- Table of a load port. It carries two stages, each with a pod of up to 15 kg.
- Datum: pod seat plane z 0, pod axes at x ±252.5, y 0; y runs toward the store.
- Legs: tops at z -58, x ±490, 20 wide, 30 high; at y -170 and 200 M6 screws pass through them and a 2 mm pan into rails at z -90, tapped in their 6 mm walls.
- Stage spacers stand at z -23. From each pod axis: M5 at x ±170, y -103 and 75.
- Also from each axis: 8 mm plungers at (-22, -142), (58, -148), (97, -117); M12 sensor, 17 mm hexagon, at (70, -60); tag reader at (0, -176), M4 at x ±22. All reach down into the deck or send leads through it.
- A fork enters from +y, down to z -40: 202 wide, tapering to a tip at y -105 round three pins. The arm behind it, 86 wide, reaches y 147 and z -77.
- Neighbours: front strip at y -237, shutter at y 229, light curtains at x ±601.
- 24 a year.

Two pods have to stand firmly on a table that a robot fork cuts into from behind. The deck fills the 35 mm between legs and spacers and is milled from 6061 plate, then anodised. Two dozen a year would not pay for a casting pattern.

Each pod place gets a well with 7 mm of room all round the fork. It goes right through and is open at the back, because the arm dips below the deck's underside.

Underneath, a hollow of 930 x 428 x 23 mm takes out about half the weight. It leaves a 12 mm skin for the M5 and M4 threads, 12 mm rims front and back, and solid ends over the legs.

In front of a well only a strip 123 mm deep carries the load. The pods bend it with at most 147 N x 238 mm = 35 N m, about 9 MPa.

The leg screws' heads sit 28 mm down, so M6 x 45 is long enough. Holes of 16 and 22 mm clear the plungers and the sensor's hexagon.

The model, in OpenSCAD:

```openscad
// Port deck. Here z 0 is its underside, 58 below the pod seat plane, and the pod axes lie at y -225.

$fn = 96;
eps = 0.01;

TUBE = 50;
COUPLING = [[-115, 80], [115, 80], [0, -120]];
INNER_COUPLING = 0.8 * COUPLING;
PORT_Y = -225;
PORT_PITCH = 505;  // SEMI E15.1

PORT_SENSOR = [70, -60];
DECK_RAIL_Y = -395;  // the port's rail under the deck
PORT_DECK_W = 1110;
PORT_DECK_Y = [-460, -8];
PORT_DECK_H = 35;
PORT_DECK_SKIN = 12;
STAGE_SPACER_X = 170;
STAGE_SPACER_Y = -14;
STAGE_SPACER_SPAN = 178;
PLUNGERS = [[-22, -142], [58, -148], [97, -117]];
TAG_READER = [0, -176];  // in front of the pod's base
SENSOR_HOLE = 22;

// M6 cap screws through the deck's legs into the rails below
DECK_SCREW_X = 490;
DECK_SCREW_HOLE = 6.6;
DECK_SCREW_HEAD = 11;
DECK_SCREW_SINK = 28;

// Tapped holes
STAGE_SCREW = 5;
READER_SCREW = 4;
READER_SCREW_X = 22;

WELL_MARGIN = 16;
WELL_BACK = 240;
under = PORT_DECK_H - PORT_DECK_SKIN;

module bore(d) {
    translate([0, 0, -eps])
        cylinder(d = d, h = PORT_DECK_H + 2 * eps);
}

module deck_outline() {
    hull()
        for (side = [-1, 1]) {
            translate([side * (PORT_DECK_W / 2 - 55), PORT_DECK_Y[0] + 55])
                circle(r = 55);
            translate([side * (PORT_DECK_W / 2 - 5), PORT_DECK_Y[1] - 5])
                circle(r = 5);
        }
}

module underside() {
    hull()
        for (x = [-445, 445], y = [PORT_DECK_Y[0] + 32, PORT_DECK_Y[1] - 32])
            translate([x, y])
                circle(r = 20);
}

// The triangle round the inner coupling pins, open to the back
module fork_well() {
    x = INNER_COUPLING[1][0] + WELL_MARGIN;
    y = INNER_COUPLING[1][1];
    hull() {
        for (pin = INNER_COUPLING)
            translate(pin)
                circle(r = WELL_MARGIN);
        translate([-x, y])
            square([2 * x, WELL_BACK - y]);
    }
}

module deck_screw() {
    bore(DECK_SCREW_HOLE);
    translate([0, 0, PORT_DECK_H - DECK_SCREW_SINK])
        cylinder(d = DECK_SCREW_HEAD, h = DECK_SCREW_SINK + eps);
}

module stage_cuts() {
    // well for the fork
    translate([0, 0, -eps])
        linear_extrude(PORT_DECK_H + 2 * eps)
            fork_well();

    for (x = [-1, 1] * STAGE_SPACER_X, side = [-1, 1])
        translate([x, STAGE_SPACER_Y + side * STAGE_SPACER_SPAN / 2])
            bore(STAGE_SCREW);

    for (x = [-1, 1] * READER_SCREW_X)
        translate([TAG_READER[0] + x, TAG_READER[1]])
            bore(READER_SCREW);

    for (place = concat(PLUNGERS, [TAG_READER]))
        translate(place)
            bore(16);

    translate(PORT_SENSOR)
        bore(SENSOR_HOLE);
}

difference() {
    linear_extrude(PORT_DECK_H)
        deck_outline();

    translate([0, 0, -eps])
        linear_extrude(under + eps)
            underside();

    for (x = [-1, 1] * DECK_SCREW_X, y = [DECK_RAIL_Y, -TUBE / 2])
        translate([x, y])
            deck_screw();

    for (x = [-1, 1] * PORT_PITCH / 2)
        translate([x, PORT_Y])
            stage_cuts();
}
```
